A toy robot has a lit window in its chest. This part borders the window and keeps it in place.

Datum: the chest's centreline and the lower edge of the recess. Heights are seen square from the front; the chest leans back 27 degrees. The walls of recess, window and flanges run level from front to back, not square to the chest.

- Recess in the ABS torso: 27.1 mm wide, 23.9 high, 2.3 deep square to the chest. Corner radii are 3.45 below and 0.8 above. Its walls open outward by 0.9 degree, and its floor is a ledge about 3.3 wide at the sides.
- Window body: 22.8 wide, from height 2.15 to 22.45, corner radius 1.9.
- Window flanges on the ledge: 1 mm beyond the body at each side, 1 thick, from height 5.05 to 19.85. They go in first and must not come out.
- A palm may push on the chest with 100 N.
- Dark contrast colour that can't rub off.
- 100,000 a year.

The frame has to trap the window and pass a push to the ledge. Black ABS, injection moulded, is coloured through and can be glued to a torso of the same plastic.

The outline is 27 mm wide, 0.05 mm inside the recess at each side. It's 2.5 mm thick, so it stands 0.2 proud. Side and lower bars are 2 mm wide and the top bar 1.3, seen from the front.

The side bars are pocketed from behind, 1.05 mm deep, over the window's flanges. That leaves 1.45 mm of bar in front of each flange, so the window can't leave forwards.

The outside narrows toward the front by 0.9 degree and the opening widens, which frees both from a mould that opens level, as the walls run. About 160 mm² of the back bears on the ledge: 100 N gives 0.6 MPa.

The part in build123d (millimetres):

```python
"""Chest frame, in its place on the robot: x = 0 is the chest's centreline, the front faces -y, and z runs up from the ground, with the recess's lower edge at z = 41.45."""

import math
from build123d import *

DRAFT = 0.6
PLAY = 0.1
TORSO_FRONT = -31.8
CHEST_LEAN = 27
CHEST_KNEE = 39
CHEST_RISE = 3.8
FRAME_W, FRAME_LOW, FRAME_TOP, FRAME_BAR, FRAME_TOP_BAR = 27, 41.5, 65.3, 2, 1.3
WINDOW_R = 2
FRAME_SEAT = 2.3
WINDOW_FLANGE = 0.9
CUT = Mode.SUBTRACT


def lean(length, angle=DRAFT):
    return abs(length) * math.tan(math.radians(angle))


def outline(*corners):
    """A polygon; a third number rounds that corner."""
    if sum(a[0] * b[1] - a[1] * b[0] for a, b in zip(corners, corners[1:] + corners[:1])) < 0:
        corners = corners[::-1]
    with BuildSketch() as sketch:
        with BuildLine():
            Polyline(*[c[:2] for c in corners], close=True)
        make_face()
        for u, v, *radius in corners:
            if radius:
                fillet(sketch.vertices().sort_by_distance((u, v, 0))[0], radius[0])
    return sketch.sketch


def rect(u0, v0, u1, v1, radius=None):
    return outline(*[(u, v, radius) if radius else (u, v) for u, v in ((u0, v0), (u1, v0), (u1, v1), (u0, v1))])


def level(axis, height):
    """The sketch plane across an axis: (y, z) for x, (x, z) for y, (x, y) for z."""
    return {"x": Plane.YZ.offset(height), "y": Plane.XZ.offset(-height), "z": Plane.XY.offset(height)}[axis]


def prism(sketch, axis, start, end, taper=0.0):
    """The sketch drawn out from start to end; a taper narrows it on the way."""
    plane = level(axis, start)
    with BuildPart() as body:
        extrude((plane * sketch).face(), abs(end - start), dir=plane.z_dir, taper=taper)
    return body.part if (end > start) == (axis != "y") else body.part.mirror(plane)


def block(x0, x1, y0, y1, z0, z1):
    return Solid.make_box(abs(x1 - x0), abs(y1 - y0), abs(z1 - z0), Plane((min(x0, x1), min(y0, y1), min(z0, z1))))


CHEST = Plane((0, TORSO_FRONT, CHEST_KNEE), (1, 0, 0), Vector(0, -1, 0).rotate(Axis.X, -CHEST_LEAN))


def chest_slab(back, front):
    """All that lies between two planes parallel to the chest's face."""
    return CHEST.offset(CHEST_RISE) * block(-30, 30, -20, 45, back, front)


def frame_outline(grow=0.0):
    half, low, top = FRAME_W / 2 + grow, FRAME_LOW - grow, FRAME_TOP + grow
    return outline((-half, low, 3.4 + grow), (half, low, 3.4 + grow), (half, top, 0.8), (-half, top, 0.8))


def window_outline(grow=0.0):
    half = FRAME_W / 2 - FRAME_BAR + grow
    return rect(-half, FRAME_LOW + FRAME_BAR - grow, half, FRAME_TOP - FRAME_TOP_BAR + grow, max(WINDOW_R + grow, 1))


def in_chest(sketch, back, front):
    """An outline, as seen from the front, between two planes parallel to the chest's face."""
    return prism(sketch, "y", -40, -12) & chest_slab(back, front)


def drafted_in_chest(shape, grow, back, front, taper):
    """The same with draft: a taper narrows the outline toward the front."""
    section = lambda depth, size: in_chest(shape(size), depth - 1, depth).faces().sort_by(Axis(CHEST.origin, CHEST.z_dir))[-1]
    with BuildPart() as body:
        loft([section(back, grow), section(front, grow - math.copysign(lean(front - back, taper), taper))], ruled=True)
    return body.part


def window_flanges(play=0.0):  # under the frame's side bars
    half = FRAME_W / 2 - FRAME_BAR + WINDOW_FLANGE + play
    return in_chest(rect(-half, FRAME_LOW + 5 - play, half, FRAME_TOP - 4 + play), -FRAME_SEAT, -FRAME_SEAT + 1 + play / 2)


with BuildPart() as frame:
    add(drafted_in_chest(frame_outline, 0, -FRAME_SEAT, 0.2, 1))
    add([drafted_in_chest(window_outline, -PLAY / 2, -FRAME_SEAT - 1, 1, -1), window_flanges(PLAY)], mode=CUT)

result = frame.part
```
